- Grips oily pressed steel sheet by vacuum. It must not skid when the sheet hangs upright.
- Diameter 40 mm; vacuum -60 kPa in normal use and -90 kPa at most, which pulls with 113 N.
- Upright load: 0.8 kg.
- Held from behind by a flat washer, 21 mm across. All positions run forward from it.
- A 9 mm metal pin passes through the middle. A screw head, 15 mm across, clamps the rubber with its underside at 7 mm and its face at 10 mm. Air leaves through the head's centre.
- The joint round the pin must be airtight with no further seal.
- The screw head must never touch the sheet.
- Mineral oils, some with chlorinated additives; 0 to 60 °C.
- A wearing part; 5,000 a year for new holders.

Chlorinated oil rules out nitrile, so the cup is pressed from FKM.

To break the oil film, the face has four rings of ribs, 1.5 mm wide, 0.8 mm high and 1.2 mm apart. Eight radial channels cut them into 32 pads and lead oil and air to the middle. Outside them an unbroken lip seals. The outer ribs stand 0.9 mm behind it, so it meets the sheet first. The face is a 13 degree cone, which flattens as the vacuum builds.

The web under the screw head is 8.2 mm thick and is clamped to 7 mm. That 15 % squeeze makes the joint tight, helped by an 8.6 mm hole stretched over the 9 mm pin. The cup is 16 mm high, so the head lies 6 mm behind the lip and about 3 mm behind the innermost ribs.

The boss is 24.8 mm across, and its flat covers the whole washer. The mould parts at the rim's rear edge, which keeps flash off the sealing lip.

CAD program (FreeCAD, mm):

```python
"""Suction cup; z runs back from the lip, and the washer bears on the rubber at z = 16."""

import math
import FreeCAD as App
import Part
from FreeCAD import Vector

cup_d, cup_h = 40, 16
lip_t, lip_angle = 1.2, 35
face_angle, face_blend = 13, 4
rib_rings, rib_outer_d, rib_pitch, rib_w, rib_h, rib_corner = 4, 34.6, 2.7, 1.5, 0.8, 0.3
rib_start = 0.9  # the outermost ribs stand this far behind the lip
channels, channel_w = 8, 1.2
recess_d = rib_outer_d - 2 * ((rib_rings - 1) * rib_pitch + rib_w)
boss_d, boss_taper, boss_edge, skirt_blend = 24.8, 6, 1.2, 10
cup_hole_d = 8.6  # stretched over the 9 mm pin
web_squeeze = 1.2  # the screw head presses the rubber web in by this much
screw_at = 6
head_h = 3

origin, z_axis = Vector(0, 0, 0), Vector(0, 0, 1)


def tan(degrees):
    return math.tan(math.radians(degrees))


def rib_top(r):
    return rib_start + (rib_outer_d / 2 - r) * tan(face_angle)


def revolved(corners):
    """Solid of revolution about z from (r, z, corner radius) points."""
    points = [Vector(r, 0, z) for r, z, _ in corners]
    arcs, starts, ends = [], [], []
    for i, (_, _, radius) in enumerate(corners):
        p = points[i]
        if radius == 0:
            arcs.append(None)
            starts.append(p)
            ends.append(p)
            continue
        a = (points[i - 1] - p).normalize()
        b = (points[(i + 1) % len(points)] - p).normalize()
        half = a.getAngle(b) / 2
        start = p + a * (radius / math.tan(half))
        end = p + b * (radius / math.tan(half))
        middle = p + (a + b).normalize() * (radius / math.sin(half) - radius)
        arcs.append(Part.Arc(start, middle, end).toShape())
        starts.append(start)
        ends.append(end)
    edges = []
    for i in range(len(points)):
        if arcs[i] is not None:
            edges.append(arcs[i])
        edges.append(Part.LineSegment(ends[i], starts[(i + 1) % len(points)]).toShape())
    return Part.Face(Part.Wire(edges)).revolve(origin, z_axis, 360)


rim_z = lip_t * math.cos(math.radians(lip_angle))
lip_r = cup_d / 2 - lip_t * math.sin(math.radians(lip_angle))
web_z = screw_at + head_h - web_squeeze

band_r = (lip_r * tan(lip_angle) - rib_top(0) - rib_h) / (tan(lip_angle) - tan(face_angle))
band = (band_r, rib_top(band_r) + rib_h)
waist_z = (cup_d / 2 + rim_z / tan(lip_angle) - boss_d / 2 - cup_h * tan(boss_taper)) / (1 / tan(lip_angle) - tan(boss_taper))
waist = (boss_d / 2 + (cup_h - waist_z) * tan(boss_taper), waist_z)

# Ribs: rings, parted by the radial channels and topped by a shallow cone
channel = Part.makeBox(cup_d / 2, channel_w, web_z, Vector(0, -channel_w / 2, 0))
channel_cuts = [channel.rotated(origin, z_axis, i * 360 / channels) for i in range(channels)]
ribs = []
for ring in range(rib_rings):
    outer_r = rib_outer_d / 2 - ring * rib_pitch
    inner_r = outer_r - rib_w if ring < rib_rings - 1 else recess_d / 2 - rib_w
    band_ring = Part.makeCylinder(outer_r, web_z).cut(Part.makeCylinder(inner_r, web_z))
    for rib in band_ring.cut(channel_cuts).Solids:
        upright = [e for e in rib.Edges if e.BoundBox.ZLength > web_z / 2]
        ribs.append(rib.makeFillet(rib_corner, upright))
rib_zone = revolved([
    (0, rib_top(0), 0),
    (cup_d / 2, rib_top(cup_d / 2), 0),
    (cup_d / 2, rib_top(cup_d / 2) + 2 * rib_h, 0),
    (0, rib_top(0) + 2 * rib_h, 0),
])
ribs = Part.makeCompound(ribs).common(rib_zone)

# Skirt and boss
skirt = revolved([
    (0, rib_top(0) + rib_h, 0),
    (*band, face_blend),
    (lip_r, 0, 0),
    (cup_d / 2, rim_z, 0),
    (*waist, skirt_blend),
    (boss_d / 2, cup_h, boss_edge),
    (0, cup_h, 0),
])
cup = skirt.fuse(ribs.Solids).removeSplitter()

# Recess for the screw head, and the hole
cup = cup.cut(Part.makeCylinder(recess_d / 2, web_z))
cup = cup.cut(Part.makeCylinder(cup_hole_d / 2, cup_h + 2, Vector(0, 0, -1)))

result = cup.removeSplitter()
Part.show(result)
```
